Two of these a year carry the roof of a laboratory gantry, one on each side. Each lies on two posts, 120 mm square, with centres 1,410 mm apart. The post tops have two M8 threads, 10 mm deep, 22.5 mm either side of the beam's centreline. Seven cross beams of 45 x 45 mm slotted profile, 10 mm slot, butt against the inner side, level with the beam top and bottom. Their places along it must stay adjustable until the robot is aligned. The roof and the robot under it put about 260 N on each beam. Cables lie close above the post bolts, so keep the bolt heads below the top. The beam shouldn't reach past the posts' outer faces. Indoor use.

Cross beams that must slide along the side call for a slot, so I use stock 6063 slotted profile of the same 45 series. The 90 x 45 mm size, laid flat, matches the cross beams' height. It also puts the centres of its two cells 22.5 mm off the middle, right over the posts' threads.

The length is 1,410 + 120 = 1,530 mm, flush with the posts. It is sawn, then drilled at each end with two 9 mm holes. Each has a 14 mm counterbore, 14.5 mm deep, so the bolt's head passes the slot's lips and bears on the slot's floor. The head ends below the top, and an M8 x 40 bolt reaches 9.5 mm into the post.

CAD program (build123d, mm):

```python
"""Side beam. It lies along z, with its middle at the origin and its top toward +y."""

from collections import namedtuple
from math import radians, tan
from build123d import *

POST = 120
POST_AT = 705
BEAM, BEAM_R, BEAM_BORE = 45, 3, 10
SLOT, SLOT_LIP, SLOT_ROOM, SLOT_SIDE, SLOT_DEPTH, SLOT_FLOOR = 10, 4, 20, 10.5, 14.5, 12
CELL, CELL_AT = 8, 16  # the voids in a profile's corners
SIDE_LENGTH = 2 * POST_AT + POST
SOUTH = (0, -1, 0)
ON_BASE = (Align.CENTER, Align.CENTER, Align.MIN)
Bore = namedtuple("Bore", "kind d depth at way through lead", defaults=(False, 0))
COARSE = {3: 0.5, 4: 0.7, 5: 0.8, 6: 1, 8: 1.25}
CLEAR = {3: 3.4, 4: 4.5, 5: 5.5, 6: 6.6, 8: 9}
DRILL_POINT = 140


def pilot_of(hole):
    """Diameter and full depth of the drilled hole under a thread or a reamed seat."""
    if hole.kind == "tap":
        return hole.d - COARSE[hole.d], hole.depth + 2.5 * COARSE[hole.d] * (not hole.through)
    if hole.kind == "ream":
        return round(hole.d - (0.2 if hole.d > 5 else 0.1), 1), hole.depth + (not hole.through)
    return hole.d, hole.depth


def cut_holes(holes):
    for hole in holes:
        d, depth = pilot_of(hole)
        mouth = Plane(origin=hole.at, z_dir=hole.way)
        with Locations(mouth):
            Cylinder(hole.d / 2, hole.depth, align=ON_BASE, mode=Mode.SUBTRACT)
            if hole.lead:
                Cone(hole.d / 2 + hole.lead, hole.d / 2, hole.lead, align=ON_BASE, mode=Mode.SUBTRACT)
            if depth > hole.depth:
                Cylinder(d / 2, depth, align=ON_BASE, mode=Mode.SUBTRACT)
        if not hole.through and hole.kind != "sink":
            with Locations(mouth.offset(depth)):
                Cone(d / 2, 0, d / 2 / tan(radians(DRILL_POINT / 2)), align=ON_BASE, mode=Mode.SUBTRACT)


def beam_section(cells):
    """A slotted profile, one or two cells wide."""
    face = BEAM / 2
    half = [(SLOT / 2, face + 1), (SLOT / 2, face - SLOT_LIP), (SLOT_ROOM / 2, face - SLOT_LIP), (SLOT_ROOM / 2, face - SLOT_SIDE), (SLOT_FLOOR / 2, face - SLOT_DEPTH)]
    slot = half[::-1] + [(-x, y) for x, y in half]
    with BuildSketch() as section:
        RectangleRounded(BEAM * cells, BEAM, BEAM_R)
        for x in [BEAM * (k - (cells - 1) / 2) for k in range(cells)]:
            with Locations((x, 0)):
                Circle(BEAM_BORE / 2, mode=Mode.SUBTRACT)
                for turn in [0, 180] + [-90] * (x >= 0) + [90] * (x <= 0):
                    Polygon(*slot, align=None, rotation=turn, mode=Mode.SUBTRACT)
        with GridLocations(BEAM * (cells - 1) + 2 * CELL_AT, 2 * CELL_AT, 2, 2):
            RectangleRounded(CELL, CELL, 1.5, mode=Mode.SUBTRACT)
        if cells == 2:
            quarter = [(SLOT_DEPTH, SLOT_FLOOR / 2), (SLOT_SIDE, SLOT_ROOM / 2), (SLOT_SIDE, CELL_AT + CELL / 2)]
            right = [(x, -y) for x, y in quarter[::-1]] + quarter
            Polygon(*right, *[(-x, -y) for x, y in right], align=None, mode=Mode.SUBTRACT)
    return section.sketch


def beam_bolt_holes(x, z):
    """The bolt's head passes the slot's lips and bears on the profile's core."""
    return [Bore("drill", CLEAR[8], BEAM, (x, BEAM / 2, z), SOUTH, True), Bore("sink", 14, SLOT_DEPTH, (x, BEAM / 2, z), SOUTH)]


SIDE_BEAM_HOLES = [hole for x in (-1, 1) for z in (-1, 1) for hole in beam_bolt_holes(x * BEAM / 2, z * POST_AT)]

with BuildPart() as beam:
    extrude(beam_section(2), SIDE_LENGTH / 2, both=True)
    cut_holes(SIDE_BEAM_HOLES)

result = beam.part
```
